Each suspension arm of a tracked robot swings on a fixed 30 mm pin, and this part carries the arm's bearings. The arm is a 25 mm plate with a 50 mm bore and six M5 threads on a 70 mm circle. Measured outward from the plate's middle, the pin's 80 mm shoulder lies at −34.1 mm and its retaining ring at 26.7. Two flanged bronze bushes run on the pin, 38 mm outside and 20 long, including a flange of 46 × 4. An 82 mm cap closes the outer end with the same six screws. At peak pull in reverse, the track and the arm's damper together load the worst pivot with about 17 kN, in the plate's middle plane, amid mud and water. At six a robot, 360 are needed a year.

The 25 mm plate is too short to guide an arm by itself, so the hub stretches the bearing to 52.5 mm, from −30 to 22.5. With a bush flange at each end that fills the space between shoulder and ring, with 0.1 and 0.2 mm of play. The load falls between the bushes. At peak pull the outer one takes 17 × 24 / 40.5 = 10 kN, or 10,000 / (20 × 30) = 17 MPa. Sintered bronze bears about 20 at rest, so wear and blows are to be tested.

It is turned from C45 bar, with the bore running straight through at 37.98 mm so that both bushes press in. The 49.96 mm barrel slides into the arm from outside.

An 82 × 10 mm flange stops against the plate and matches the cap. Six 5.5 mm holes let one set of screws hold cap, hub and arm together, so worn bushes come out with the hub and the arm needs no machining.

The cap shuts mud out at the outer end only. At the inner end grit and water would pass the bush's flange, which has up to 0.3 mm of play at the shoulder, and grind both bushes. So a wide V-ring (type S, for shafts of 43 to 48 mm) turns with the hub, with its lip on the shoulder's face. On a plain barrel such a ring would hang over the end by about 2.5 mm, with nothing to stop it from creeping back. The barrel's last 7 mm are therefore turned down to 46, flush with the bush's flange. Seat and flange carry the ring, the step backs it, and its fitted width is 7 + 4 mm and the play, or 11 to 11.3, where 10 to 12 is allowed. The pin's designer is asked to turn the shoulder's face to Ra 1.6. The ring goes on once the hub is in the arm, and comes off before the hub does.

CAD program (FreeCAD, mm):

```python
"""Pivot hub."""

from math import cos, radians, sin
import FreeCAD as App
import Part
from FreeCAD import Vector

CLEAR = {3: 3.4, 4: 4.5, 5: 5.5, 6: 6.6, 8: 9, 10: 11, 12: 13.5, 16: 17.5}
TIGHT = 0.02
ARM_T = 25
PIVOT_BUSH = (30, 38, 20, 46, 4)
PIVOT_HUB_D = 50
PIVOT_HUB_U = -30
PIVOT_SEAL_L = 7  # seat of the V-ring, flush with the bush's flange; the step behind it backs the ring
PIVOT_FLANGE = 82
PIVOT_FLANGE_T = 10
PIVOT_PCD = 70

PIVOT_FACE_U = ARM_T / 2 + PIVOT_FLANGE_T

edge = 0.5
bore_r = (PIVOT_BUSH[1] - TIGHT) / 2
seal_r = PIVOT_BUSH[3] / 2
hub_r = (PIVOT_HUB_D - 0.04) / 2
flange_r = PIVOT_FLANGE / 2
step_u = PIVOT_HUB_U + PIVOT_SEAL_L

# Half section; outer corners are chamfered
corners = [
    (bore_r + edge, PIVOT_HUB_U),
    (seal_r - edge, PIVOT_HUB_U),
    (seal_r, PIVOT_HUB_U + edge),
    (seal_r, step_u),
    (hub_r - edge, step_u),
    (hub_r, step_u + edge),
    (hub_r, ARM_T / 2),
    (flange_r - edge, ARM_T / 2),
    (flange_r, ARM_T / 2 + edge),
    (flange_r, PIVOT_FACE_U - edge),
    (flange_r - edge, PIVOT_FACE_U),
    (bore_r + edge, PIVOT_FACE_U),
    (bore_r, PIVOT_FACE_U - edge),
    (bore_r, PIVOT_HUB_U + edge),
]
points = [Vector(r, 0, u) for r, u in corners]
section = Part.Face(Part.makePolygon(points + points[:1]))
hub = section.revolve(Vector(0, 0, 0), Vector(0, 0, 1), 360)

holes = []
for k in range(6):
    angle = radians(360 * k / 6)
    foot = Vector(PIVOT_PCD / 2 * cos(angle), PIVOT_PCD / 2 * sin(angle), PIVOT_FACE_U - PIVOT_FLANGE_T)
    holes.append(Part.makeCylinder(CLEAR[5] / 2, PIVOT_FLANGE_T, foot))
hub = hub.cut(holes)

result = hub
Part.show(result)
```
